This plate closes the side of a hollow column that faces a tilting furnace's body.

- Datum: y rearward from the furnace's front panel, z up from the floor.
- Front wall, inner face: (y 23, z 60), (23, 209), (-250, 644), (-310, 718).
- Rear wall, inner face: (294, 60), (294, 278), (39, 668), (39, 718).
- Foot plate at z = 60; head plate from z = 698 to 718.
- A saddle for the body's trunnion is welded on at y = 45 to 165, z = 252 to 400. It brings up to 3.1 kN, half the weight of the full body.
- A tie bar to the other column ends on this plate. It lies along the sloping front wall between z = 404 and 493, and reaches 40 back from that wall's outer face.
- The welded column is stress relieved in a furnace, so it may hold no sealed space.
- Needed: 120 a year.

Front wall, rear wall, foot and head give the outline; what is left to choose is the thickness and where the plate may be open. I cut it by laser from 8 mm S235, which needs no tooling at 120 a year and makes openings of any shape in the same pass.

Two windows with 6 mm corner radii open the column, so that no air is shut in when it is heated. They also take out about 69,000 mm² x 8 mm, or 4.3 kg.

Their places follow from what is welded on. Between them a band from z = 238 to 420 stays whole, and the saddle sits on it with 14 mm to spare below and 20 above. The upper window's front edge runs parallel to the sloping wall, 46 mm from its outer face, and so clears the tie bar's end by 6 mm. At the top, 50 mm of plate remain below the head, and at the bottom 52 mm above the foot plate.

The model, in FreeCAD:

```python
"""Upright inner plate."""

from math import sin, tan
import FreeCAD as App
import Part
from FreeCAD import Vector

BASE_H = 50
SOLE_T = 10
SOLE_Z = BASE_H + SOLE_T
UPRIGHT_T = 8
SKIN_T = 6
SKIN_R = 8
HEAD_Z = 718
HEAD_Y = (-318, 45)
UPRIGHT_FRONT = [(HEAD_Y[0], HEAD_Z), (-255, 641), (17, 207), (17, SOLE_Z)]
UPRIGHT_REAR = [(300, SOLE_Z), (300, 280), (HEAD_Y[1], 670), (HEAD_Y[1], HEAD_Z)]
UPRIGHT_WINDOWS = [[(-205, 648, 6), (-62, 420, 6), (150, 420, 6), (0, 648, 6)], [(70, 112, 6), (255, 112, 6), (255, 238, 6), (130, 238, 6), (70, 185, 6)]]


def rounded(corners, x):
    """A face at x through corners (y, z), or (y, z, radius) where the corner is round."""
    points, stops, edges = [Vector(x, c[0], c[1]) for c in corners], [], []
    for k, (corner, p) in enumerate(zip(corners, points)):
        if len(corner) < 3 or not corner[2]:
            stops.append([p])
            continue
        back = (points[k - 1] - p).normalize()
        on = (points[(k + 1) % len(points)] - p).normalize()
        half = back.getAngle(on) / 2
        leg = corner[2] / tan(half)
        middle = (back + on).normalize() * (corner[2] * (1 / sin(half) - 1))
        stops.append([p + back * leg, p + middle, p + on * leg])
    for this, following in zip(stops, stops[1:] + stops[:1]):
        if len(this) == 3:
            edges.append(Part.Arc(*this).toShape())
        if (following[0] - this[-1]).Length > 1e-6:
            edges.append(Part.LineSegment(this[-1], following[0]).toShape())
    return Part.Face(Part.Wire(edges))


def beside(path, offset):
    """The path moved to its left; round corners keep their centres."""
    points, moved = [Vector(0, c[0], c[1]) for c in path], []
    for k, (corner, p) in enumerate(zip(path, points)):
        a = (p - points[k - 1]).normalize()
        b = (points[(k + 1) % len(points)] - p).normalize()
        if k == 0:
            a = b
        elif k == len(points) - 1:
            b = a
        q = p + Vector(0, -a.z - b.z, a.y + b.y) * (offset / (1 + a.dot(b)))
        radius = corner[2] if len(corner) > 2 else 0
        if radius:
            radius -= offset if a.cross(b).x > 0 else -offset
        moved.append((q.y, q.z, radius))
    return moved


def bent(path, thick, radius):
    """The path with the radius of its own face at each bend, for sheet that lies to its left."""
    out = [path[0]]
    for a, b, c in zip(path, path[1:], path[2:]):
        left = (b[0] - a[0]) * (c[1] - b[1]) > (b[1] - a[1]) * (c[0] - b[0])
        out.append((b[0], b[1], radius + thick * left))
    return out + [path[-1]]


def prism(corners, start, end):
    """Extrudes an outline (y, z) along X."""
    return rounded(corners, start).extrude(Vector(end - start, 0, 0))


def upright_inside():
    corners = [c for path in (UPRIGHT_FRONT, UPRIGHT_REAR) for c in beside(bent(path, SKIN_T, SKIN_R), SKIN_T)]
    # The front edge ends level with the head
    (y0, z0), (y1, z1) = corners[0][:2], corners[1][:2]
    corners[0] = (y0 + (y1 - y0) * (HEAD_Z - z0) / (z1 - z0), HEAD_Z)
    return corners


plate = prism(upright_inside(), -UPRIGHT_T / 2, UPRIGHT_T / 2)
for window in UPRIGHT_WINDOWS:
    plate = plate.cut(prism(window, -UPRIGHT_T, UPRIGHT_T))

result = plate
Part.show(result)
```
